Two pivots share one end of a robot's elbow shaft: a bell crank's bearings and, further out, the eye of a spring balancer. This piece keeps them apart. Distances are along the shaft from the elbow's middle plane.

- Inner bearing: 25 mm bore, inner ring 32 across, outer face at 100
- Outer bearing: 20 mm bore, inner ring 28.6 across, inner face at 118; everything outside its inner ring swings
- Shaft: 25 mm up to 99.5, then 20 mm
- The balancer's eye reaches in to 111, with a 47 mm hole there and in it a circlip 41 mm inside
- The bell crank swings too and reaches out to 104, with the same hole and circlip
- An end screw clamps the whole row with about 20 kN
- 100 a year

Only the two inner rings may be touched, and they differ in size, so the spacer is stepped. It is 31 mm across for its first 14 mm and bears on the 32 mm ring. The last 4 mm narrow to 27 and bear on the 28.6 mm ring, clear of the outer ring that swings beside it.

Its length is 18 mm, from 100 to 118. The shaft's own step ends at 99.5, so the clamping force goes through the bearing ring and not into the shoulder. A 20.1 mm bore slides over the shaft's end.

The smaller face is the weakest place. Its 0.3 mm chamfer and the 1 mm corner in the bearing ring's bore leave it bearing from 22 to 26.4 mm across, about 167 mm², so 20 kN give 120 MPa, which C45 bears unhardened. Turning and boring from bar make it in one chucking and a facing cut, and blackening is enough protection indoors.

The part in FreeCAD (millimetres):

```python
"""Elbow spacer."""

import FreeCAD as App
import Part
from FreeCAD import Vector

BALANCER_PLANE = 125
B6005 = (25, 47, 12, 32)
B6204 = (20, 47, 14, 28.6)
PAIR_GAP = 21  # between two 6005
PAIR_L = PAIR_GAP + 2 * B6005[2]
BELL_SEAT = 55
EYE_SEAT = BALANCER_PLANE - B6204[2] / 2

start = BELL_SEAT + PAIR_L
shoulder = EYE_SEAT - 4
bore = (B6204[0] + 0.1) / 2
body = 31 / 2
nose = 27 / 2
edge = 0.3

# A half section through (r, z), with its proud corners chamfered
points = [
    (bore + edge, start),
    (body - edge, start),
    (body, start + edge),
    (body, shoulder - edge),
    (body - edge, shoulder),
    (nose, shoulder),
    (nose, EYE_SEAT - edge),
    (nose - edge, EYE_SEAT),
    (bore + edge, EYE_SEAT),
    (bore, EYE_SEAT - edge),
    (bore, start + edge),
]
half_section = Part.Face(Part.makePolygon([Vector(r, 0, z) for r, z in points + points[:1]]))

result = half_section.revolve(Vector(0, 0, 0), Vector(0, 0, 1), 360)
Part.show(result)
```
